A vertical arm moves 700 to 760 mm down into an open mould and should be slim in the opening direction. Heights count from its lower end. One narrow face carries a guide rail, 15 mm wide and 1020 mm long, from 53 mm up, with M4 screws every 60 mm. An adjoining wide face takes the drive belt's two clamps, their middle 20 mm from the face that carries the rail, each on two M5 screws 16 mm apart, at 7 and 1058 mm; the belt pulls with up to 676 N. The same wide face holds the cable chain's bracket on two M4 screws at 778 and 798 mm, 47 mm from the rail's face. End plates are screwed on at top and bottom. Two 6 mm hoses, three 4 mm hoses and a 3.5 mm lead must run inside, entering near 720 mm and leaving near 100 mm. The hand and its load weigh about 7.5 kg. With two arms on each robot, 400 are needed a year.

Length follows from the rail: 53 + 1020 mm and 2 mm to spare make 1075 mm. The yearly 430 m of one section justifies a die, and a hollow 6063 profile also gives the hoses their way.

The section is 60 x 30 mm, thin in the mould's opening direction. Walls are 6 mm behind the rail, for its M4 threads, and 5 mm on the wide faces. Under the belt's clamps the wall grows to 10 mm, two diameters of thread for M5.

Two webs divide the inside and carry round ports of 5 mm, the tapping size for the end plates' M6 screws. The hollow farthest from the rail takes the hoses, through two milled slots of 10 x 70 mm centred at 102 and 722 mm. Two small grooves run along the other wide face.

The extrusion comes from the die without screw holes and with plain ports, and nothing could be fastened to it like that. So 17 M4 holes for the rail, from 83 to 1043 mm on the narrow face's middle line, four M5 holes for the clamps and two M4 holes for the chain's bracket are drilled and tapped through the walls, and both ports are tapped M6, 18 mm deep, at each end.

It weighs about 3.5 kg, against 5.2 kg for a solid bar. The price of slimness is some sway at full depth.

CAD program (build123d, mm):

```python
"""Arm profile."""

import math
from collections import namedtuple
from functools import cache
from build123d import *

CUT = Mode.SUBTRACT
CROSS_SEAT = 1
Guide = namedtuple("Guide", "width height waist screw hole head sink top gap block_w block_l steel_l pitch_l pitch_w depth grams_m grams")
GUIDE_20 = Guide(20, 17.5, 14.6, 5, 6, 9.5, 8.5, 30, 4.6, 44, 77.5, 50.5, 36, 32, 6, 2210, 300)
GUIDE_15 = Guide(15, 15, 11, 4, 4.5, 7.5, 5.3, 28, 4.3, 34, 61.4, 39.4, 26, 26, 5, 1450, 180)
CROSS_X = 167
PLATE_T = 12
PLATE_X = CROSS_X + CROSS_SEAT - GUIDE_20.top - PLATE_T
ARM_L, ARM_W, ARM_Z = 60, 30, (303, 1378)
ARM_BACK = PLATE_X - GUIDE_15.top
ARM_X = ARM_BACK - ARM_L / 2
ARM_WALLS, ARM_WEB, ARM_PORT, ARM_BOSS = (6, 5), 3, 12, 11
ARM_PAD = 10  # the wall behind the belt's anchors gives their screws two diameters of thread
ARM_SLOTS, ARM_SLOT_X, ARM_SLOT = (405, 1025), 49, (10, 70)  # the hoses' ways in and out


def outline(points):
    """A face through the points; a third number rounds that corner."""
    spots, corners, edges = [Vector(p[0], p[1]) for p in points], [], []
    for k, (p, v) in enumerate(zip(points, spots)):
        if len(p) > 2 and p[2]:
            r, a, b = p[2], (spots[k - 1] - v).normalized(), (spots[(k + 1) % len(spots)] - v).normalized()
            half = math.radians(a.get_angle(b)) / 2
            corners.append((v + a * (r / math.tan(half)), v + (a + b).normalized() * (r / math.sin(half) - r), v + b * (r / math.tan(half))))
        else:
            corners.append((v, None, v))
    for (start, middle, end), following in zip(corners, corners[1:] + corners[:1]):
        if middle is not None:
            edges.append(Edge.make_three_point_arc(start, middle, end))
        if (following[0] - end).length > 1e-6:
            edges.append(Edge.make_line(end, following[0]))
    return Face(Wire(edges))


def rect(x0, x1, y0, y1, r=0):
    return outline([(x0, y0, r), (x1, y0, r), (x1, y1, r), (x0, y1, r)])


def drill(piece):
    """Cuts the holes that HOLES lists for this piece. Threads stand at their major diameter."""
    tools = [Solid.make_cylinder(h.d / 2, h.depth, Plane(h.at, z_dir=h.way)) for h in HOLES[piece]]
    if tools:
        add(tools, mode=CUT)


@cache
def arm_section():
    """The extrusion: three hollows, two screw ports, and two grooves on the wide face opposite the belt."""
    with BuildSketch() as hollow:
        Rectangle(ARM_L - 2 * ARM_WALLS[0], ARM_W - 2 * ARM_WALLS[1])
        with GridLocations(2 * ARM_PORT, 1, 2, 1):
            Rectangle(ARM_WEB, ARM_W, mode=CUT)
            Circle(ARM_BOSS / 2, mode=CUT)
        add(rect(-ARM_PORT, ARM_L / 2, ARM_W / 2 - ARM_PAD, ARM_W / 2), mode=CUT)
        fillet(hollow.vertices(), 1)
    with BuildSketch() as section:
        RectangleRounded(ARM_L, ARM_W, 1.5)
        add(hollow.sketch, mode=CUT)
        with GridLocations(2 * ARM_PORT, 1, 2, 1):
            Circle(2.5, mode=CUT)
        with Locations((-18, -ARM_W / 2), (18, -ARM_W / 2)):
            Circle(1.5, mode=CUT)
    return section.sketch


@cache
def make_arm_profile():
    with BuildPart() as part:
        extrude(arm_section(), ARM_Z[1] - ARM_Z[0])
        with BuildSketch(Plane.XZ.offset(-ARM_W / 2)):
            with Locations(*[(ARM_SLOT_X - ARM_X, z - ARM_Z[0]) for z in ARM_SLOTS]):
                SlotOverall(ARM_SLOT[1], ARM_SLOT[0], rotation=90)
        extrude(amount=ARM_WALLS[1] + 1, mode=CUT)
        drill("Arm profile")
    return part.part


Bore = namedtuple("Bore", "at way d depth")
HOLES = {"Arm profile": [
    *[Bore((ARM_L / 2, 0, z), (-1, 0, 0), 4, ARM_WALLS[0]) for z in range(83, 1044, 60)],  # guide rail
    *[Bore((x, ARM_W / 2, z), (0, -1, 0), 5, ARM_PAD) for x in (2, 18) for z in (7, 1058)],  # the belt's clamps
    *[Bore((-17, ARM_W / 2, z), (0, -1, 0), 4, ARM_WALLS[1]) for z in (778, 798)],  # the cable chain's bracket
    *[Bore((x, 0, z), (0, 0, way), 6, 18) for x in (-ARM_PORT, ARM_PORT) for z, way in ((0, 1), (ARM_Z[1] - ARM_Z[0], -1))],  # end plates, in the ports
]}

result = make_arm_profile()
```
